- Joins a camera to its rubber grommet, turns with it and ends its tilt travel.
- Datum: the camera's side face, z outward along the tilt axis.
- Camera: one M2 thread on the axis, at least 2 mm deep. The screw is an M2 x 9 with a 3.5 mm head.
- Grommet: 3.4 mm free bore, 8 mm flanges, outer end at z 5.8.
- Support plate: z 0.8 to 4.8. It has a curved slot 2.6 mm wide on a 7 mm radius, whose ends are set for a 2 mm stop.
- The screw must take its full torque without crushing the rubber.
- Rain and wet grass.
- Two per aircraft, 4,000 a year.

Full screw torque has to go through metal, so the shank runs right to the camera's face: 5.8 mm long and 4 mm in diameter, tight in the 3.4 mm grommet. The 1.2 mm flange outside makes the bush 7 mm long, so a 9 mm screw reaches 2 mm into the camera. That is all the depth that is sure to be there, so an overlong screw could bottom.

The flange is 8 mm across, to cover the grommet's end, and an ear runs out from it to a 2 mm peg at 7 mm. The peg is 3.5 mm long. It reaches 2.5 mm into the support plate's slot and stops 2.3 mm short of the camera.

With a peg off the axis the bush cannot simply be turned, so I mill shank, peg and flange together from 6061-T6 and anodise it. Chamfers on shank and peg lead them into grommet and slot.

The model, in CadQuery:

```python
"""Pivot bush. The camera screw clamps it hard to the camera's side, at z = BUSH_SHANK, and leaves the silicone unharmed.
It turns with the camera, whose lens looks along +x, and its peg ends the travel"""

import math
import cadquery as cq

LEAD_IN = 0.3
CHEEK_X = 12.8  # middle of each camera plate
M2_HOLE = 2.2  # ISO 273, fine
CAMERA_W = 20
FLANGE_D, DAMPER_L = 8, 6  # a camera 20 wide squeezes the inner flanges 10%, one 19 wide the outer flanges 25%
BUSH_D, BUSH_L = 4, 7
BUSH_SHANK = CHEEK_X + DAMPER_L / 2 - CAMERA_W / 2
PEG_D, PEG_L, PEG_REACH, EAR_D = 2, 3.5, 7, 3.6


def turned(x, y, angle):
    """The point (x, y) turned about the origin."""
    c, s = math.cos(math.radians(angle)), math.sin(math.radians(angle))
    return x * c - y * s, x * s + y * c


def bush_flange():
    """Round the camera screw, with an ear for the peg behind it."""
    big, small = FLANGE_D / 2, EAR_D / 2
    tangent = 90 + math.degrees(math.asin((big - small) / PEG_REACH))
    (ax, ay), (bx, by) = turned(big, 0, tangent), turned(small, 0, tangent)
    bx -= PEG_REACH
    return (
        cq.Workplane("XY")
        .moveTo(ax, -ay)
        .threePointArc((big, 0), (ax, ay))
        .lineTo(bx, by)
        .threePointArc((-PEG_REACH - small, 0), (bx, -by))
        .close()
    )


shank = cq.Workplane("XY").circle(BUSH_D / 2).extrude(BUSH_SHANK).faces(">Z").edges().chamfer(LEAD_IN)
peg = (
    cq.Workplane("XY")
    .center(-PEG_REACH, 0)
    .circle(PEG_D / 2)
    .extrude(PEG_L)
    .faces(">Z")
    .edges()
    .chamfer(LEAD_IN)
)

result = (
    bush_flange()
    .extrude(-(BUSH_L - BUSH_SHANK))
    .union(shank)
    .union(peg)
    .faces("<Z")
    .workplane(origin=(0, 0, 0))
    .cskHole(M2_HOLE, M2_HOLE + 2 * LEAD_IN, 90)
)
```
